An effusion cell hangs in a vacuum chamber from one flange, which carries every connection. We need 40 a year.

Datum: the vacuum-side face and its axis; angles run from the support rod.

- Chamber: CF63, eight M8 bolts on 92.2 mm, copper gasket in an 82.5 mm recess. Helium must reach the gasket for leak tests.
- Air side: three CF16 units, 33.8 mm across, at 60°, 180° and 300°. Each has a 16 mm passage and six M4 screws on 27 mm.
- Vacuum side: a guard tube is welded round each passage, with a 19.4 mm foot. All feet stay inside a 62 mm circle.
- Two 6 mm water stubs pass through at 27.5 mm radius, 110° and 250°, and are welded on the vacuum side.
- A 3 mm rod is welded in at 27.5 mm radius, 0°.
- The parts in front weigh 15 N.
- 1e-10 mbar after a 250 °C bakeout; leakage below 1e-9 mbar l/s.

Four copper seals and six welded joints meet in this piece, so the seals and the spacing of the ports decide its shape. It is turned from a forged 316LN blank, then milled and drilled. 316LN is stronger than 316L, which suits edges that must bite copper at every mounting. The sealing flanks are ground last with the flange turning about each seal's axis. Their lay is concentric, so no scratch crosses a seal.

The ports stand on a 19.7 mm radius. Their centres are then 34.1 mm apart, which keeps the 33.8 mm units 0.3 mm clear of each other, and the guard tubes' feet reach only 29.4 mm from the axis.

The M4 holes are drilled 11 mm into the 17.5 mm thickness and stop at least 4.9 mm short of vacuum. The rod's socket is blind too, 2.5 mm deep. Two grooves, 1.5 mm wide and 0.8 mm deep, run from the gasket recess to the rim between bolt holes and let helium in.

The part in build123d (millimetres):

```python
"""Flange."""

from math import cos, radians, sin, tan
from build123d import *

FLANGE_D, FLANGE_T, FLANGE_CHAMFER = 114, 17.5, 0.5
BOLT_HOLE, BOLT_CIRCLE, BOLTS, BOLT_START = 8.4, 92.2, 8, 7
CF63_WALL, CF63_TIP = 82.5, 77.2
CF16_WALL = 21.4
CF16_TIP = 18.3
CF16_CIRCLE = 27
CF16_BOLTS = 6
KNIFE_TIP, KNIFE_FLANK, SEAL_FLOOR = 0.65, 20, 1.2
TROUGH_D, TROUGH_DEPTH = 68, 1.6
RIM_GROOVE_AT, RIM_GROOVE_W, RIM_GROOVE_DEPTH = 7.5, 1, 0.4
LEAK_W, LEAK_DEPTH, LEAK_ANGLE = 1.5, 0.8, BOLT_START + 180 / BOLTS
PORT_R, PORT_BORE = 19.7, 16
POWER_PORT, SENSOR_PORT, SPARE_PORT = PORTS = 180, 60, 300
PORT_SCREW = 4
PORT_THREAD_DEPTH = 8.5
PORT_DRILL_DEPTH = 11
TAP_DRILL = {2: 1.6, 2.5: 2.05, 3: 2.5, 4: 3.3}
COLLAR_SEAT_D = 19.5
COLLAR_SINK = 0.5
LINE_R = 27.5
FEED_ANGLE, RETURN_ANGLE = LINE_ANGLES = 250, 110
STUB_HOLE = 6.1
ROD_HOLE = 3.1
ROD_SOCKET = 2.5
UP = (Align.CENTER, Align.CENTER, Align.MIN)
DOWN = (Align.CENTER, Align.CENTER, Align.MAX)


def spot(r, angle, z=0):
    return Vector(r * cos(radians(angle)), r * sin(radians(angle)), z)


def flank_depth(d, tip):
    return KNIFE_TIP + (d - tip) / 2 * tan(radians(KNIFE_FLANK))


def make_seal(wall=CF16_WALL, tip=CF16_TIP, trough=False):
    """The room that a CF knife edge and its recess take out of a face at z = 0, toward +z."""
    floor = [(tip / 2, TROUGH_DEPTH), (TROUGH_D / 2, TROUGH_DEPTH), (TROUGH_D / 2, SEAL_FLOOR)] if trough else [(tip / 2, SEAL_FLOOR)]
    with BuildPart() as seal:
        with BuildSketch(Plane.XZ):
            Polygon((0, 0), (wall / 2, 0), (wall / 2, flank_depth(wall, tip)), (tip / 2, KNIFE_TIP), *floor, (0, SEAL_FLOOR), align=None)
        revolve(axis=Axis.Z)
    return seal.part


seal, main_seal = make_seal(), make_seal(CF63_WALL, CF63_TIP, trough=True)
with BuildPart() as flange:
    Cylinder(FLANGE_D / 2, FLANGE_T, align=DOWN)
    chamfer(flange.edges().filter_by(GeomType.CIRCLE), FLANGE_CHAMFER)
    add(main_seal, rotation=(180, 0, 0), mode=Mode.SUBTRACT)
    with BuildSketch(Plane.XZ):  # the line round the rim
        with Locations((FLANGE_D / 2, -RIM_GROOVE_AT)):
            Rectangle(RIM_GROOVE_DEPTH, RIM_GROOVE_W, align=(Align.MAX, Align.MAX))
    revolve(axis=Axis.Z, mode=Mode.SUBTRACT)
    with PolarLocations(BOLT_CIRCLE / 2, BOLTS, BOLT_START):
        Hole(BOLT_HOLE / 2)
    with BuildSketch():  # leak test grooves
        Rectangle(FLANGE_D + 2, LEAK_W, rotation=LEAK_ANGLE)
        Circle(CF63_WALL / 2 - 1, mode=Mode.SUBTRACT)
    extrude(amount=-LEAK_DEPTH, mode=Mode.SUBTRACT)
    with Locations([spot(PORT_R, a, -SEAL_FLOOR) for a in PORTS]):
        CounterBoreHole(PORT_BORE / 2, COLLAR_SEAT_D / 2, COLLAR_SINK)
    with Locations([spot(LINE_R, a) for a in LINE_ANGLES]):
        Hole(STUB_HOLE / 2)
    with Locations((LINE_R, 0, -SEAL_FLOOR)):
        Hole(ROD_HOLE / 2, ROD_SOCKET)
    with Locations([spot(PORT_R, a, -FLANGE_T) for a in PORTS]):  # CF16 seats
        add(seal, mode=Mode.SUBTRACT)
        with PolarLocations(CF16_CIRCLE / 2, CF16_BOLTS):
            Cylinder(PORT_SCREW / 2, PORT_THREAD_DEPTH, align=UP, mode=Mode.SUBTRACT)
            Cylinder(TAP_DRILL[PORT_SCREW] / 2, PORT_DRILL_DEPTH, align=UP, mode=Mode.SUBTRACT)

result = flange.part
```
